Users of a precision rotary table change fixtures often, with M4 screws that go up to 5 mm deep, and this part gives the soft aluminium table a lasting thread for them. From the table's top face its hole has an 8 mm seat 0.7 mm deep, then an M7 x 0.5 thread to 6.85 mm and a flat floor at 7.6 mm; that floor is only 1.4 mm thick and lies over an air film of 8.5 µm, so nothing may press on it. The insert is glued into the M7 thread, since a fifth of a turn outward with a user's screw would already bring it up to the face. One insert may have to take the whole side load of 78 N, indoors, and 1,200 are needed a year.

Wear decides the material, not the 78 N: the M4 thread is used again and again, so the insert is turned from stainless 303 and passivated.

It is closed at the bottom. The M4 thread is 5 mm deep in a flat hole of 6.1 mm, which leaves a 1 mm end wall. An over-long screw stops there and can't reach the table. The insert is 7.1 mm long and sits 0.1 mm below the face, so its end stays 0.4 mm off the thin floor and the fixture rests on the table alone.

A head of 7.9 x 0.6 mm bears on the seat and sets the depth. Below it a 6.3 mm neck, 1.1 mm long, gives the thread a run-out, so that the head can seat fully. The neck still has 1.15 mm of wall round the M4 thread.

CAD program (FreeCAD, mm):

```python
"""Table insert. M4 inside, for the user's screws, which may go 5 deep; a longer one stops in the insert, and never loads the floor over the air film. Its top is at z = 0."""

import FreeCAD as App
import Part
from FreeCAD import Vector

M4_D, M4_CORE = 4, 3.3
M7_FINE_D = 7
EDGE = 0.3  # broken edges and lead-ins
INSERT_SEAT_D = 8
INSERT_HEAD_D, INSERT_HEAD_H = INSERT_SEAT_D - 0.1, 0.6
INSERT_L, INSERT_THREAD_END, INSERT_NECK_D, INSERT_NECK_L = 7.1, 6, 6.3, 1.1  # its closed end stays 0.4 off the table's floor
PAYLOAD_TAP_DEPTH, PAYLOAD_DRILL_DEPTH = 5, 6.1  # in the insert, flat-bottomed


def half_section(points):
    """The face of a round piece, from (radius, z) points."""
    corners = [Vector(r, 0, z) for r, z in points]
    return Part.Face(Part.makePolygon(corners + corners[:1]))


def tapped(d, core, tap_depth, drill_depth):
    """The room of a flat-bottomed tapped hole that goes down from z = 0."""
    thread = Part.makeCylinder(d / 2, tap_depth, Vector(0, 0, -tap_depth))
    drill = Part.makeCylinder(core / 2, drill_depth, Vector(0, 0, -drill_depth))
    return thread.fuse(drill).removeSplitter()


head, neck, body = INSERT_HEAD_D / 2, INSERT_NECK_D / 2, M7_FINE_D / 2
neck_end = INSERT_HEAD_H + INSERT_NECK_L
section = half_section([(0, 0), (head, 0), (head, -INSERT_HEAD_H), (neck, -INSERT_HEAD_H), (neck, -neck_end), (body, -neck_end),
                        (body, body - neck - INSERT_THREAD_END), (neck, -INSERT_THREAD_END), (neck, EDGE - INSERT_L), (neck - EDGE, -INSERT_L), (0, -INSERT_L)])
blank = section.revolve(Vector(0, 0, 0), Vector(0, 0, 1), 360)

result = blank.cut(tapped(M4_D, M4_CORE, PAYLOAD_TAP_DEPTH, PAYLOAD_DRILL_DEPTH)).removeSplitter()
Part.show(result)
```
